Wanted: the sheet from which a motor's stator is stacked, 22 mm long, for twelve coils, each wound round its own tooth.

- Rotor: ten poles, 43 mm across, 0.5 mm air gap.
- Housing: aluminium, bore 82 mm, shrunk round the stack, with a retaining compound good for 180 °C between them. The grip must last to 120 °C.
- A 3 mm dowel in the housing reaches in to radius 39 mm and sets the stack's angle.
- The stack is joined by weld seams along its outside, which must not stand proud.
- Winding: a 1.8 mm needle enters from the bore. Each coil has eleven rows of 0.85 mm wire along the tooth, up to three layers deep.
- Insulation takes 1 mm on every slot wall.
- 880,000 a year, 44 for each motor.

Eleven rows of 0.85 mm need 9.35 mm along the tooth. With 1 mm of insulation at both ends the slot runs from 23.5 to 35 mm from the axis, which leaves 9.5. The 2.6 mm mouth gives the needle 0.4 mm a side.

Each tooth is 6.5 mm wide. Its flux splits in the yoke, which is 4.8 mm deep behind the middle of each slot, more than half a tooth.

The rim is 82.1 mm. Aluminium outgrows steel by about 0.08 mm over 100 K on this diameter, so 0.02 mm of grip is left at 120 °C if both are at their nominal sizes. A bore to H7 may be 0.035 mm wider, which takes all of that: the shrink fit alone may let go when hot, and the retaining compound must then hold the stack.

Six weld notches and one keyway, 3.1 mm wide and 2.5 deep, lie behind teeth, where the yoke has steel to spare. The seams stay inside the notches. A progressive die makes it all from 0.5 mm electrical steel, thin enough to limit eddy currents.

The part in build123d (millimetres):

```python
"""Stator lamination."""

import math
from build123d import *

SLOTS = 12
STATOR_D, STATOR_BORE = 82, 44
STATOR_GRIP = 0.1
SHEET_T = 0.5
TOOTH_W, TIP_BACK, YOKE_FLAT = 6.5, 23.5, 35  # the last two from the axis, along a tooth
SLOT_MOUTH, SLOT_R = 2.6, 0.5
KEYWAY_W, KEYWAY_DEPTH = 3.1, 2.5  # one, at the top
WELD_NOTCHES, WELD_NOTCH_D = 6, 2.5
SLOT_ANGLE = 360 / SLOTS


def slot_outlines(inset=0):
    """The twelve winding slots, between parallel teeth and a twelve-sided yoke."""
    with BuildSketch() as slots:
        RegularPolygon(YOKE_FLAT - inset, SLOTS, major_radius=False, rotation=SLOT_ANGLE / 2)
        RegularPolygon(TIP_BACK + inset, SLOTS, major_radius=False, rotation=SLOT_ANGLE / 2, mode=Mode.SUBTRACT)
        with PolarLocations(YOKE_FLAT, SLOTS):
            Rectangle(YOKE_FLAT, TOOTH_W + 2 * inset, mode=Mode.SUBTRACT)
    return slots.sketch


def rounded_slots(inset=0):
    slots = slot_outlines(inset)
    with BuildSketch() as rounded:
        add(slots)
        at_teeth = rounded.vertices().filter_by(lambda v: abs(math.degrees(math.atan2(v.Y, v.X)) % SLOT_ANGLE - SLOT_ANGLE / 2) > 1)
        fillet(at_teeth, SLOT_R)
    return rounded.sketch


def open_slots():
    """The slots with their mouths, through which the winding needle reaches in."""
    slots = rounded_slots()
    with BuildSketch() as opened:
        add(slots)
        with PolarLocations(TIP_BACK, SLOTS, SLOT_ANGLE / 2):
            Rectangle(TOOTH_W, SLOT_MOUTH)
    return opened.sketch


def stator_keyway():
    with BuildSketch() as keyway:
        with Locations((0, STATOR_D / 2)):
            RectangleRounded(KEYWAY_W, 2 * KEYWAY_DEPTH, SHEET_T / 2)
    return keyway.sketch


keyway, slots = stator_keyway(), open_slots()
with BuildPart() as lamination:
    with BuildSketch():
        Circle((STATOR_D + STATOR_GRIP) / 2)
        with PolarLocations(STATOR_D / 2, WELD_NOTCHES):
            Circle(WELD_NOTCH_D / 2, mode=Mode.SUBTRACT)
        Circle(STATOR_BORE / 2, mode=Mode.SUBTRACT)
        add([keyway, slots], mode=Mode.SUBTRACT)
    extrude(amount=SHEET_T)

result = lamination.part
```
